A gripper's fixed jaw is a steel plate, 290 mm wide and 10 mm thick, hanging at a right angle from the underside of a frame of the same width. A pair of these parts, one at each side edge, keeps it from swinging. Distances are from the inner corner of jaw and frame.
- The load's pins sit 408 mm down the jaw. A hard stop throws up to 1 kN against them, square to the jaw.
- The pins must find holes with 5.5 mm of allowance.
- The load's cover comes up to 210 mm below the frame and within 60 mm of the jaw. Of the fittings on top of it, the highest comes up to 172 mm below the frame, 92 mm from the jaw, and the nearest up to 188 mm, 67 mm from the jaw and 13 mm in from the side edge. The load's lid, 290 mm down, comes within 42 mm.
- The moving jaw's carriage comes within 210 mm of this jaw along the frame.
- Weight counts, as the arm lifts it. 240 a year.

Left alone, the jaw plate would bend about 4.5 mm at the pins under 1 kN (F·L³/3EI over 408 mm), nearly all of the allowance. A brace 266 mm down the jaw leaves only 142 mm free, and that length bends about 0.2 mm.

So the part is a triangle, 182 mm along the frame and 266 mm down the jaw, ending 20 mm wide. Its slope follows the load: at the height of the cover's top it stands 54 mm from the jaw, inside the 60 mm allowed, and it stops above the lid. It clears the cover's highest fitting by 15 mm, and the nearest one passes 5 mm beside it. Along the frame it stays 28 mm clear of the carriage.

The middle does little, so a window leaves legs 29 to 33 mm wide. Near the frame each sloping leg carries about 1.5 kN, or 6 MPa on 29 × 8 mm. The window's corners are rounded by 4 mm.

It is laser-cut from 8 mm S235 and welded along both straight edges.

The part in build123d (millimetres):

```python
"""Fixed brace."""

from functools import cache
from build123d import *

UP = (0, 0, 1)
FRAME_T = 8
FIXED_BRACE = [(0, 0), (-182, 0), (-20, -266), (0, -266)]
FIXED_WINDOW = [(-29, -32), (-124, -32), (-46, -168), (-29, -168)]
CUT = Mode.SUBTRACT


def brace(outline, window):
    with BuildSketch() as opening:
        Polygon(*window, align=None)
        fillet(opening.vertices(), 4)
    with BuildSketch() as plan:
        Polygon(*outline, align=None)
    extrude(plan.sketch, FRAME_T, dir=UP)
    extrude(opening.sketch, FRAME_T, dir=UP, mode=CUT)


@cache
def make_fixed_brace():
    with BuildPart() as part:
        brace(FIXED_BRACE, FIXED_WINDOW)
    return part.part


result = make_fixed_brace()
```
